A worm drive swings the battery inside an underwater glider. This bracket carries the worm and its motor on a flat carriage plate. Dry, 20 a year. From the wheel's axis, x runs along the worm, y up, z away from the carriage face.

- Worm axis at y = −39.35, z = 17.5. The worm is 18.5 mm across; the wheel's tip radius is 32.6 mm.
- Bearing 19 × 5 mm from x = 26 to 31; bearing 13 × 5 mm from x = −18 to −23.
- Motor face at x = 33: 35 mm square, pilot 22 × 2 mm with a 15 mm hole, which clears the large bearing's inner ring, four M3 threads on a 26 mm square. Its screws go in from the worm's side.
- Carriage: M4 threads at (±17, −61), 4 mm dowels at (±8, −61) standing 6 mm proud.
- Worm thrust is up to 86 N either way, and the mesh must not shift.
- Nothing may reach beyond 90 mm from the axis.

The worm runs true only if both bearings and the motor's pilot share one line. I mill the bracket from a solid 6061 block and bore all three in line.

It is a U, 35 mm deep like the motor, with two 8 mm walls on a 10 mm bar. The bar leaves 7 mm under the worm. The motor wall ends at y = −21.85, and its rounded corner passes the wheel by about 1 mm.

Thrust one way goes into a 3 mm land behind the small bearing. The other way, the motor's pilot backs the large one.

The far wall is lower, ending at y = −30, so a key reaches the two upper motor screws over it. Two 6.5 mm holes through it serve the lower screws. Inner corners have a 6.5 mm radius for the cutter and for strength. Two M4 screws pass through the full depth of the bar, and two reamed dowel holes fix the mesh.

The part in build123d (millimetres):

```python
"""Worm bracket."""

from collections import namedtuple
from math import asin, cos, degrees, pi, radians
from build123d import *

def both_sides(*spots):
    return [(side * x, z) for x, z in spots for side in (1, -1)]


def corners(wide, high, centre=(0, 0)):
    return [(centre[0] + i * wide / 2, centre[1] + j * high / 2) for i in (1, -1) for j in (1, -1)]


Bore = namedtuple("Bore", "at along d depth through tap pitch thread reamed", defaults=(0, 0, 0, False))
CLEAR = {2: 2.2, 3: 3.4, 4: 4.5, 5: 5.5, 6: 6.6}
UP, DOWN = (0, 0, 1), (0, 0, -1)
LEAD_IN = 0.5
DRILL_POINT = 0.3


def drilled(spots, z, d, depth, along=DOWN, through=True):
    return [Bore((*spot, z), along, d, depth, through) for spot in spots]


def reamed(spots, z, d, depth, along=DOWN, through=True):
    return [Bore((*spot, z), along, d, depth, through, reamed=True) for spot in spots]


DOWEL_D = 4
B686 = (6, 13, 5, 8.2)
B6800 = (10, 19, 5, 12.9)
SEAT_GRIP = 0.01  # N7
NEMA14 = 35
NEMA14_BOLTS = 26
NEMA_PILOT = 22
NEMA_PILOT_HIGH = 2
BRACKET_BOLTS = both_sides((17, -61))
BRACKET_DOWELS = both_sides((8, -61))
MODULE = 1.25
TEETH = 50
WORM_PITCH_D = 16
LEAD_ANGLE = degrees(asin(MODULE / WORM_PITCH_D))
WORM_LEAD = pi * MODULE / cos(radians(LEAD_ANGLE))
WHEEL_R = TEETH * WORM_LEAD / (2 * pi)
WORM_Z = -WHEEL_R - WORM_PITCH_D / 2
BRACKET_LEFT, BRACKET_RIGHT, BRACKET_WALL, BRACKET_BOTTOM, BRACKET_BAR, BRACKET_LOW_TOP = -26, 33, 8, -66, 10, -30
WORM_FAR = BRACKET_LEFT + BRACKET_WALL
BRACKET_HOLES, BRACKET_DOWEL_HOLES = drilled(BRACKET_BOLTS, 0, CLEAR[4], NEMA14, UP), reamed(BRACKET_DOWELS, 0, DOWEL_D + 0.02, 8, UP, False)
ROLL_MOTOR_BOLTS = corners(NEMA14_BOLTS, NEMA14_BOLTS, (WORM_Z, NEMA14 / 2))
ROLL_MOTOR_HOLES = [drilled([(BRACKET_RIGHT, y)], z, CLEAR[3], BRACKET_WALL, (-1, 0, 0))[0] for y, z in ROLL_MOTOR_BOLTS]
SCREW_WAYS, SCREW_WAY_D, SCREW_WAY = [(BRACKET_LEFT, y, z) for y, z in ROLL_MOTOR_BOLTS if y < WORM_Z], 6.5, BRACKET_RIGHT - BRACKET_WALL - BRACKET_LEFT
BRACKET_LEADS = (0.8, 0.3)


def cutters(holes):
    """What drill, tap and reamer take away."""
    solids = []
    for hole in holes:
        r = hole.d / 2
        side = [(r + 0.3, 0), (r, 0.3)] if hole.reamed else [(r, 0)]
        if hole.tap:
            side = [(hole.tap / 2, 0), (hole.tap / 2, hole.thread)] + ([] if hole.through else [(r, hole.thread)])
        if side[-1][1] < hole.depth:
            side.append((r, hole.depth))
        tip = hole.depth + (0 if hole.through else DRILL_POINT * hole.d)
        section = Face(Wire.make_polygon([(x, 0, z) for x, z in [(0, 0), *side, (0, tip)]]))
        solids.append(Plane(hole.at, z_dir=hole.along) * Solid.revolve(section, 360, Axis.Z))
    return solids


def seat(at, along, d, depth, lead=LEAD_IN):
    """A flat-bottomed round seat with its lead-in."""
    side = [(0, 0), (d / 2 + lead, 0)] + [(d / 2, lead)] * bool(lead) + [(d / 2, depth), (0, depth)]
    return Plane(at, z_dir=along) * Solid.revolve(Face(Wire.make_polygon([(x, 0, z) for x, z in side])), 360, Axis.Z)


def bracket_outline():
    top, bar = WORM_Z + NEMA14 / 2, BRACKET_BOTTOM + BRACKET_BAR
    with BuildSketch() as plan:
        Polygon((BRACKET_LEFT, BRACKET_BOTTOM), (BRACKET_RIGHT, BRACKET_BOTTOM), (BRACKET_RIGHT, top), (BRACKET_RIGHT - BRACKET_WALL, top), (BRACKET_RIGHT - BRACKET_WALL, bar),
                (WORM_FAR, bar), (WORM_FAR, BRACKET_LOW_TOP), (BRACKET_LEFT, BRACKET_LOW_TOP), align=None)
        outer, inner = [v for v in plan.vertices() if v.Y != bar], [v for v in plan.vertices() if v.Y == bar]
        fillet(inner, 6.5)
        fillet([v for v in plan.vertices() if any(v.distance_to(corner) < 0.01 for corner in outer)], 1)
    return plan.sketch


inward = (-1, 0, 0)
with BuildPart() as bracket:
    extrude(bracket_outline(), NEMA14)
    add(seat((BRACKET_RIGHT, WORM_Z, NEMA14 / 2), inward, NEMA_PILOT, NEMA_PILOT_HIGH, BRACKET_LEADS[0]), mode=Mode.SUBTRACT)
    add(seat((BRACKET_RIGHT - NEMA_PILOT_HIGH, WORM_Z, NEMA14 / 2), inward, B6800[1] - SEAT_GRIP, BRACKET_WALL + 2, BRACKET_LEADS[1]), mode=Mode.SUBTRACT)
    add(seat((WORM_FAR + 1, WORM_Z, NEMA14 / 2), inward, B686[1] - SEAT_GRIP, B686[2] + 1, 0), mode=Mode.SUBTRACT)
    add(seat((WORM_FAR, WORM_Z, NEMA14 / 2), inward, B6800[0], BRACKET_WALL, 0), mode=Mode.SUBTRACT)
    add([seat(at, (1, 0, 0), SCREW_WAY_D, SCREW_WAY, 0) for at in SCREW_WAYS], mode=Mode.SUBTRACT)  # for the motor's lower screws and their key
    add(cutters(BRACKET_HOLES + BRACKET_DOWEL_HOLES + ROLL_MOTOR_HOLES), mode=Mode.SUBTRACT)

result = bracket.part
```
